When a pipette's plunger has delivered its volume, the thumb must feel a sprung stop, then push 2.5 mm further to a hard one. The part wanted is that sprung stop. Depths are measured down from the shoulder that it rests against.

- Shoulder: round a 6.8 mm hole. Below it the bore is 9.4 mm, widening slightly downward.
- Plunger head: 6.4 mm across, 5.9 mm flat underneath; it comes down through the hole.
- A sprung pin runs through the middle and must not touch. It is 3.8 mm thick at its root, below the hard stop, and tapers upward: 3.6 mm at 15 mm deep, 3.3 mm at the shoulder.
- Hard stop: a flat face 17.5 mm deep, with a 4.4 mm hole.
- Spring: stands on the hard stop; 8.6 mm outside, 7.0 mm inside, free length 21.5 mm, 1.3 N/mm. It should start at about 7 N and needs guiding.
- Thumb load on the hard stop: 22 N.
- 121 °C steam, no lubrication; 50,000 a year.

The length follows from the two stops: 17.5 − 2.5 = 15 mm. It sets the blow-out travel, so the material must not creep or swell in steam: PPS-GF40, moulded.

A flange 9.1 mm across runs in the 9.4 mm bore and rests on the shoulder. It is 1.5 mm thick, which leaves the spring 16 mm, so it starts at 5.5 × 1.3 = 7.2 N.

The tube below is 6.6 mm across under the flange and 6.3 mm at the foot, inside the spring's 7.0 mm, so it guides the coils. Its bore tapers from 4.3 mm at the foot to 4.0 mm at the top. That clears the pin by 0.3 mm a side, more than the flange's 0.15 mm of side play, and leaves the plunger's head a ring to press on.

At the end of travel the foot lands on about 16 mm²: 22/16 = 1.4 MPa.

A flat on the flange's edge, 4.1 mm from the axis, takes the gate and keeps its stub off the bore.

The model, in build123d:

```python
"""Blow-out sleeve. Its foot is at z = 0 and z points up, so it meets the shoulder at z = 15.

PLATE_H and STOP_NUT_TOP are the heights of the shoulder and the hard stop, counted from a zero lower in the pipette.
"""

from build123d import *

DRAFT = 0.6
GATE_ROOM = 0.6
BLOW_OUT = 2.5
PLATE_H = 39
STOP_NUT_H = 17
STOP_NUT_T = 4.5
SPRING_BORE = 9.4
FLANGE_T = 1.5
STOP_NUT_TOP = STOP_NUT_H + STOP_NUT_T
HOLDER_D = 3.8
CUT = Mode.SUBTRACT


def post(d, start, end, *places, taper=DRAFT, mode=Mode.ADD):
    """Round bosses or holes, d across at the start and narrowing toward the end."""
    with BuildSketch(Plane.XY.offset(start)) as ends:
        with Locations(*places or [(0, 0)]):
            Circle(d / 2)
    extrude(ends.sketch, end - start, taper=taper, mode=mode)


length = PLATE_H - STOP_NUT_TOP - BLOW_OUT
with BuildPart() as sleeve:
    post(SPRING_BORE - 0.3, length - FLANGE_T, length, taper=0)
    split(bisect_by=Plane.YZ.offset(SPRING_BORE / 2 - GATE_ROOM), keep=Keep.BOTTOM)  # a flat keeps the gate off the bore that the flange runs in
    post(6.6, length - FLANGE_T, 0)
    post(HOLDER_D + 0.5, 0, length, mode=CUT)

result = sleeve.part
```
